- Backs carrier tape while a hot blade, set to as much as 180 °C, seals film on it.
- Datum: middle of the blade, at the level of the tape's ledge and on the ledge's inner face; x along the tape, y outward, z up.
- Blade: 52 mm long, with a hardened land from y 0 to 0.4. It comes down on bare anvil if no tape is in.
- Force: 201 mm² of piston x 0.6 MPa = 120 N.
- Carriage face at y 12.4, from z −0.3 down to −22; M3 threads at x ±7.5, z −5.1, reached from the track.
- The carriage shifts the anvil 1 mm either way in y; on one of the two heads up to 4 mm inward, for tapes with a second row of holes, whose pockets lie further from that edge.
- It slides through an opening in the rail: x ±26.8, down to z −10.6, lower corners of 2.5 mm radius.
- Tape steps past by up to 40 mm between seals, which must join up. Its pockets must not catch.
- Two a machine, 400 a year.

A blade land only 0.4 mm wide strikes this piece, sometimes with no tape between. Over the 44 mm that I back in full, that is 120 N / (44 x 0.4) = 6.8 MPa along a hard, narrow edge, again and again. I mill the anvil from 420 stainless, harden it to 52 HRC and grind the top level with the ledge.

It is 53 mm long and 10.3 mm high, which leaves 0.3 mm to the opening at the ends and below. The lower corners are chamfered 2 mm; square ones would foul the opening's 2.5 mm radius.

The force acts 12.2 mm in front of the carriage. Tilting about the lower edge, it pulls each M3 screw with 120 x 12.2 / 5.2 / 2 = 140 N. The heads are countersunk, so pockets pass.

Both ends of the inner face are set back 1.2 mm over 4.5 mm. With the anvil 1 mm inward they still lie behind the ledge's face, and lead the pockets in. At 4 mm they stand 2.8 mm in front of it, but that setting is only for tapes with two rows of holes. Their pockets lie inward of the blade, and so at least 1.2 mm clear of the ends. The 44 mm between them is still longer than a 40 mm step.

The part in CadQuery (millimetres):

```python
"""Anvil. Screwed to the seal carriage, it stays under the blade at every trim, and the seal's force closes within the head. Its flared ends lead the pockets in.
Here z = 0 is the top of the rail, 0.7 above the ledge."""

import cadquery as cq

CLEAR = {3: 3.4, 4: 4.5, 5: 5.5, 6: 6.6, 8: 9}
RAIL_IN = 9.5
RAIL_T = 12
RAIL_TOP = 218
RAIL_OUT = RAIL_IN + RAIL_T
LEDGE = RAIL_TOP - 0.7
LEDGE_IN = 10.1
SEAL_TRIM = 1
SHOE_L = 52
ANVIL_IN = LEDGE_IN  # untrimmed, it is flush with the ledge, and the seal ends 0.15 inside the film's edge
ANVIL_BOTTOM = -11
ANVIL_LEAD = 4.5
ANVIL_FLARE = 1.2
CARRIAGE_IN = RAIL_OUT + SEAL_TRIM
ANVIL_SCREWS = [(-7.5, -5.8), (7.5, -5.8)]

stock = 0

half, top, depth = SHOE_L / 2 + 0.5, LEDGE - RAIL_TOP + stock, CARRIAGE_IN - ANVIL_IN

anvil = (
    cq.Workplane("XY", origin=(0, 0, ANVIL_BOTTOM))
    .polyline([
        (-half, depth),
        (-half, ANVIL_FLARE),
        (ANVIL_LEAD - half, 0),
        (half - ANVIL_LEAD, 0),
        (half, ANVIL_FLARE),
        (half, depth),
    ])
    .close()
    .extrude(top - ANVIL_BOTTOM)
)
anvil = anvil.edges("|Y").edges(">Z").chamfer(0.5 + stock)
anvil = anvil.edges("|Y").edges("<Z").chamfer(2)

# For ISO 10642 heads.
anvil = (
    anvil.copyWorkplane(cq.Workplane("XZ"))
    .pushPoints(ANVIL_SCREWS)
    .cskHole(CLEAR[3], 2 * 1.12 * 3, 90)
)

result = anvil
```
